Floor of the battery bay in a small electric vehicle. Datum: vehicle centre, x across, y rearward.

- It rests on two cross tubes, 40 mm wide, centred at y = -250 and y = 190, and is welded to them.
- Uprights stand at both ends of these tubes, with their inner faces at x = -320 and x = 320.
- Battery with tray: 28 kg, centred at (-58, -137), 482 mm wide. Four M6 screws at x = -286 and 170, y = -197 and -77.
- Motor controller: four M5 screws at x = 205 and 295, y = -217 and -57.
- Electrical box: fourteen M5 screws at x = -137, -77, -6, 69, 138, 195 and 238, y = 12 and 132.
- All screws go in from above; the underside is shut off later.
- Shocks of 3 g, damp air.
- 50 a year.

Everything is screwed down from above and nobody can hold a nut below, so the floor needs 22 captive threads. I use weld nuts underneath. Their collars locate in 8 mm holes for M6 and 7 mm holes for M5, so the laser sets every position in the same cut as the outline.

The plate is 3 mm S355, which welds to the tubes without trouble. At 3 g the battery presses with 824 N. Over the 400 mm between the tubes that gives 59 N m, or about 80 MPa across the tray's width, so no ribs or folds are needed.

It measures 624 x 450 mm. Each end lies 25 mm onto its tube and leaves 15 mm of tube beside it for the weld. At the sides it stops 8 mm short of the uprights, so it goes in without fitting. The corners have a 6 mm radius. It is powder coated with the frame.

The part in OpenSCAD (millimetres):

```openscad
// Bay floor.

$fn = 96;

SIDES = [1, -1];  // left, right
TUBE = 40;
RAIL_X = 340;
BAY_Y = [-250, 190];
FLOOR_T = 3;
BATTERY_AT = [-58, -137];
BATTERY = [400, 170, 220];
STRAP_Y = 60;
STRAP_BOLT_X = BATTERY[0] / 2 + 28;
CONTROLLER_AT = [250, -137];
CONTROLLER_HOLES = [for (a = SIDES, b = SIDES) [a * 45, b * 80]];
BOX_Y = 72;
BOX_UNITS = [
    -137,  // Safety controller
    -77,   // Converter 12 V
    -6,    // Converter 24 V
    69,    // Steering driver
    138,   // Fuse block
    195,   // Contactor
    238,   // Charge relay
];
BOX_EAR = 60;
eps = 0.01;

CROSS_L = 2 * RAIL_X - TUBE;
STRAP_BOLTS = [for (a = SIDES, b = SIDES) [a * STRAP_BOLT_X, b * STRAP_Y]];
BOX_UNIT_SCREWS = [for (x = BOX_UNITS, s = SIDES) [x, s * BOX_EAR]];

module holes(d, points, depth) {
    for (p = points)
        translate([p[0], p[1], -eps])
            cylinder(d = d, h = depth + 2 * eps);
}

module window(u0, u1, v0, v1, r) {
    translate([u0 + r, v0 + r])
        offset(r = r)
            square([u1 - u0 - 2 * r, v1 - v0 - 2 * r]);
}

difference() {
    linear_extrude(FLOOR_T)
        window(-CROSS_L / 2 + 8, CROSS_L / 2 - 8, BAY_Y[0] - 5, BAY_Y[1] + 5, 6);

    // for weld nuts DIN 929
    translate(BATTERY_AT) holes(6 + 2, STRAP_BOLTS, FLOOR_T);
    translate(CONTROLLER_AT) holes(5 + 2, CONTROLLER_HOLES, FLOOR_T);
    translate([0, BOX_Y]) holes(5 + 2, BOX_UNIT_SCREWS, FLOOR_T);
}
```
